- Turns a welding robot's hand about its bend axis: it links the reducer's output to the hand's frame.
- Datum: the bend axis, at the output's face. Positive is outward, away from the wrist; x points along the hand.
- Output: 56 mm across, six M5 threads on a 42 mm circle.
- Frame: a pad at x = 84, 50 x 60 mm, its face at -4. It has two M8 threads 30 mm apart, square to x, and a 6 mm pin between them.
- The fixed reducer case is 92 mm across from -38 to -28, then 74 mm. The wrist's end face is at -38.
- Zero: a gauge with two 5 mm pins enters the wrist and this part's rim together; here its pin comes in square to x, at 3, and from above as seen from outside with x to the right.
- Peak torque 96 N m; swings 130 degrees each way.
- Spatter; every gram loads the arm.
- 40 a year.

Weight at the end of an arm calls for aluminium, and 40 a year for a sand casting, here in A356, temper T6. The shape follows the two joints: a tapering plate, wide round the axis and narrow at the frame.

It is 18 mm thick at the frame's pad. A shallow recess centres the output, with 14 mm behind it. Six M5 screws carry 96 / (6 x 0.021) = 760 N each by friction; with about 9 kN of clamp load and a friction of 0.12 they hold 1,100 N. Under a bare 8.5 mm head that load would press 270 N/mm² into the casting, which stands only about 200, and the screws would lose it. So each head has a hardened washer, 10 mm wide and 1 thick, which brings the pressure down to about 165 N/mm²; the six counterbores are 11 mm wide and 7 deep to take it. All heads are sunk. At the pad, 96 N m becomes 1,140 N, and a slot along x, 6 mm wide and 7 long, takes the pin. With a round hole, it and the recess would both fix the distance of 84 mm, which adds up over cheek, frame, wrist and reducer, and the cheek might bind. The slot gives 0.5 mm each way; the load is square to x, so the pin still takes it. The two M8 screws there press on the casting with bare 13 mm heads round 9 mm holes, so they get 16 N m and no more: about 12 kN each, or 175 N/mm².

A cast collar, 4 to 6 mm thick, reaches back round the reducer and stops 4 mm short of the wrist. It keeps spatter off the joint and clears the 92 mm case by about 2 mm. The seats are milled in one set-up, so that output and pad agree. A small notch in the rim marks zero.

The model, in build123d:

```python
"""Drive cheek. The bend axis is y, and outward is -y; the output's face, the brief's datum, lies at y = -74."""

import math
from functools import cache
from types import SimpleNamespace as Sizes
from build123d import *

X = Vector(1, 0, 0)
Y = Vector(0, 1, 0)
Z = Vector(0, 0, 1)
CENTRE = ((0, 0),)
STOCK = 3
LEAD_IN = 0.5
CLEAR = {3: 3.4, 4: 4.5, 5: 5.5, 6: 6.6, 8: 9, 10: 11, 12: 13.5, 16: 17.5, 20: 22}
REDUCERS = {
    "Heavy": Sizes(d=510, flange=48, pcd=474, n=16, screw=16, bolt=65, pilot=300, body=444, height=130, out=440, journal=380, out_pcd=300, out_n=8, out_screw=16, shaft=80),
    "Main": Sizes(d=250, flange=20, pcd=228, n=8, screw=10, bolt=35, pilot=200, body=208, height=75, out=170, journal=170, out_pcd=130, out_n=8, out_screw=12, shaft=80),
    "Elbow": Sizes(d=160, flange=20, pcd=142, n=8, screw=8, bolt=35, pilot=120, body=126, height=75, out=100, journal=100, out_pcd=74, out_n=8, out_screw=10, shaft=28),
    "Roll": Sizes(d=112, flange=10, pcd=103, n=8, screw=4, bolt=20, pilot=86, body=95, height=42, out=76, out_pcd=50, out_n=8, out_screw=6, shaft=30),
    "Wrist": Sizes(d=92, flange=10, pcd=83, n=6, screw=4, bolt=20, pilot=72, body=74, height=38, out=56, out_pcd=42, out_n=6, out_screw=5, shaft=25),
    "Hand": Sizes(d=82, flange=10, pcd=73, n=6, screw=4, bolt=20, pilot=62, body=64, height=38, out=48, out_pcd=21, out_n=6, out_screw=4, shaft=15),
}
NOTCH = Sizes(d=5, depth=5, pillar=32, probe=5)
WRIST = Sizes(flange=124, pcd=109, waist=100, bore=76, spigot=84, neck=72, barrel=96, seat=-36, shoulder=48, room=27, cap=54, cap_x=44, bearing_x=-38)
SWING = Sizes(cross=80, seat=103, nose=84, cheek=(49, 80), floor=59, drive=(-70, -88), pivot_r=47, tip_r=31, bridge=(84, 25, 30), bearings=(30, 49), pulley=60)
BRIDGE_SCREWS = ((SWING.bridge[0], 15), (SWING.bridge[0], -15))


def face(origin, normal):
    """The plane through a point that looks along a normal."""
    return Plane(origin, x_dir=Y if abs(normal.X) > 0.9 else X, z_dir=normal)


def moved(plane, x=0, y=0, z=0, flip=False):
    return Plane(plane.from_local_coords((x, y, z)), plane.x_dir, -plane.z_dir if flip else plane.z_dir)


def polar(r, angle):
    return r * math.cos(math.radians(angle)), r * math.sin(math.radians(angle))


def ring(pcd, n):
    return [polar(pcd / 2, 360 * (k + 0.5) / n) for k in range(n)]


def pilot_bore(d):
    """The bore for a bought unit's pilot, whose size is given."""
    return round(1.0003 * d, 2)


def polygon(plane, points):
    """A sketch through (x, y) or (x, y, corner radius)."""
    with BuildSketch(plane) as sketch:
        Polygon(*[point[:2] for point in points], align=None)
        for x, y, *radius in points:
            if radius:
                fillet(sketch.vertices().sort_by_distance((x, y, 0))[0], radius[0])
    return sketch.sketch


def shape(plane, size, at=CENTRE):
    """A sketch of circles (a diameter) or of rectangles (width, height and perhaps a corner radius)."""
    with BuildSketch(plane) as sketch, Locations(*at):
        if not isinstance(size, tuple):
            Circle(size / 2)
        elif len(size) == 2:
            Rectangle(*size)
        elif 2 * size[2] == size[1]:
            SlotOverall(*size[:2])
        else:
            RectangleRounded(*size)
    return sketch.sketch


def link_outline(plane, r0, r1, length):
    """Two circles on the x axis and their tangents."""
    angle = math.degrees(math.acos((r0 - r1) / length))
    (x0, y0), (x1, y1) = polar(r0, angle), polar(r1, angle)
    with BuildSketch(plane) as sketch:
        with BuildLine():
            ThreePointArc((x0, y0), (-r0, 0), (x0, -y0))
            Line((x0, -y0), (length + x1, -y1))
            ThreePointArc((length + x1, -y1), (length + r1, 0), (length + x1, y1))
            Line((length + x1, y1), (x0, y0))
        make_face()
    return sketch.sketch


def prism(plane, size, height, at=CENTRE, mode=Mode.ADD, taper=0):
    extrude(shape(plane, size, at), height, taper=taper, mode=mode)


def hollow(plane, size, height, at=CENTRE):
    prism(plane, size, height, at, Mode.SUBTRACT)


def spun(plane, points, mode=Mode.ADD):
    """Revolves (radius, height) points about the plane's normal."""
    revolve(polygon(Plane(plane.origin, plane.x_dir, -plane.y_dir), points), Axis(plane.origin, plane.z_dir), mode=mode)


def sleeve(plane, d, bore, start, end, mode=Mode.ADD):
    spun(plane, [(bore / 2, start), (d / 2, start), (d / 2, end), (bore / 2, end)], mode)


def note(part, kind, **sizes):
    part.features.append(Sizes(kind=kind, **sizes))


def finished(part):
    piece = part.part
    piece.features = part.features
    return piece


def pocket(part, plane, size, depth, at=CENTRE, cored=0, island=0, fit=False):
    """A pocket, round a cored hole or a standing spigot. A fit has a lead-in."""
    for x, y in at:
        mouth = moved(plane, x, y)
        if island:
            sleeve(mouth, size, island, -depth, 0, Mode.SUBTRACT)
        elif fit:
            spun(mouth, [(0, -depth), (size / 2, -depth), (size / 2, -LEAD_IN), (size / 2 + LEAD_IN, 0), (0, 0)], Mode.SUBTRACT)
        else:
            hollow(mouth, size, -depth)
        note(part, "pocket", plane=mouth, size=size, depth=depth, cored=cored, island=island, fit=fit)


def spot_faced(part, plane, size, at=CENTRE, cored=0, stock=STOCK + 1):
    pocket(part, moved(plane, z=stock), size, stock, at, cored)


def drilled(part, plane, d, depth, at=CENTRE, kind="drill", pointed=0):
    """Holes of a kind: drill, ream, counterbore, tooling or sink; pointed is the drill whose point shows."""
    hollow(plane, d, -depth, at)
    for x, y in at if pointed else []:
        spun(moved(plane, x, y, -depth), [(0, 0), (pointed / 2, 0), (0, -0.3 * pointed)], Mode.SUBTRACT)
    note(part, kind, plane=plane, d=d, depth=depth, at=at)


def notch(part, plane):
    drilled(part, plane, NOTCH.d, NOTCH.depth, kind="ream")


def output_seat(part, plane, size, deck, cored=0, depth=4):
    """The recess and holes for a reducer's output, whose face lies on the plane."""
    unit = REDUCERS[size]
    pocket(part, moved(plane, z=depth), pilot_bore(unit.out), depth, cored=cored, fit=True)
    drilled(part, plane, CLEAR[unit.out_screw], deck, ring(unit.out_pcd, unit.out_n))


@cache
def drive_cheek_mould():
    s, parting = SWING, face((0, SWING.drive[0] + STOCK, 0), -Y)
    with BuildPart() as pattern:
        extrude(link_outline(parting, 54, s.tip_r + 1, s.cross + 2), s.drive[0] - s.drive[1] + STOCK, taper=3)
        fillet(pattern.edges().group_by(Axis.Y)[0], 7)
        spun(moved(parting, flip=True), [(47.5, -1), (53.5, -1), (52.5, 27), (48.5, 27)])
    return pattern.part, []


@cache
def make_drive_cheek():
    s, unit = SWING, REDUCERS["Wrist"]
    inside, outside, t = face((0, s.drive[0], 0), Y), face((0, s.drive[1], 0), -Y), s.drive[0] - s.drive[1]
    with BuildPart() as p:
        p.features = []
        add(drive_cheek_mould()[0])
        spot_faced(p, moved(inside, z=-1), 90, stock=5)
        spot_faced(p, inside, (64, 84, 11), [(s.bridge[0] + 4, 0)])
        output_seat(p, face((0, WRIST.seat - unit.height, 0), Y), "Wrist", t - 4, depth=3)
        drilled(p, inside, CLEAR[8], t, BRIDGE_SCREWS)
        pocket(p, inside, (7, 6, 3), 8, [(s.bridge[0], 0)])  # a slot along x, so that the pin doesn't fix the distance too
        drilled(p, outside, 11, 7, ring(unit.out_pcd, unit.out_n), "counterbore")  # with room for hardened washers, 10 x 1
        drilled(p, outside, 15, 9, BRIDGE_SCREWS, "counterbore")
        notch(p, face((0, s.drive[0] - 7, 54), Z))
    return finished(p)


result = make_drive_cheek()
```
